Needed: a shelf for the electronics of a survey drone, under a removable cover. x runs forward from the aircraft's centre.

- It fits between two lengthwise members whose inner faces are 104 mm apart, and rests on two cross frames, 3 mm thick, at x = ±22.
- The cover's outline reaches from x = -140 to 215 and 46 mm to each side; a stiff 3 mm carrier plate inside its rim must lie flat, but can bridge openings.
- The carrier plate is held by two magnets, 10 mm across and 3 mm thick, at x = 197 and -110 on the centreline. Their partners go in this part, flush.
- The autopilot's pad is 50 x 35 mm, centred at x = 109. The radio is 45 x 26 mm, at x = -18. Together they weigh under 60 g.
- A cable loom passes down at x = -68, 10 mm right of centre.
- Batteries lie below; keep 9 mm free over them.
- Yearly need: 40.

With under 60 g to carry, stiffness and low mass matter more than strength. A 3 mm plywood sheet, laser-cut and painted, does it, and its thickness equals the magnets', so they sit flush in 10.2 mm holes.

The deck is a plain rectangle, 375 x 104 mm. It fills the space between the side members, to which its long edges are bonded, and runs 10 mm past the cover at each end.

I cut it away wherever no device stands; the cover's plate bridges the openings. Two wide windows, ahead of and behind the autopilot, leave a 66 mm cross strip for its 50 mm pad. Toward the rear, two long side windows leave a 44 mm spine. The spine carries the radio and the rear magnet, and has a 24 x 12 mm slot for the loom. Edge rails of 10 to 12 mm remain along both sides for the bond.

The part in CadQuery (millimetres):

```python
"""Avionics deck."""

import cadquery as cq

PLY = 3
MAGNET_D = 10
CANOPY_MAGNETS = (197, -110)
KEEL_Y = 52
DECK_ENDS = (-150, 225)
LOOM_X = -68
LOOM_Y = -10


def window(x0, x1, y0, y1):
    """A rectangle between these lines."""
    return (
        cq.Workplane("XY")
        .center((x0 + x1) / 2, (y0 + y1) / 2)
        .rect(x1 - x0, y1 - y0)
        .extrude(PLY)
    )


deck = window(*DECK_ENDS, -KEEL_Y, KEEL_Y)
for lines in ((10, 76, -40, 40), (142, 184, -40, 40), (-138, -2, 22, 42), (-138, -2, -42, -22)):
    deck = deck.cut(window(*lines).edges("|Z").fillet(6))

result = (
    deck.faces(">Z")
    .workplane(origin=(0, 0, PLY))
    .pushPoints([(LOOM_X, LOOM_Y)])
    .slot2D(24, 12)
    .cutThruAll()
    .faces(">Z")
    .workplane(origin=(0, 0, PLY))
    .pushPoints([(x, 0) for x in CANOPY_MAGNETS])
    .hole(MAGNET_D + 0.2)
)
```
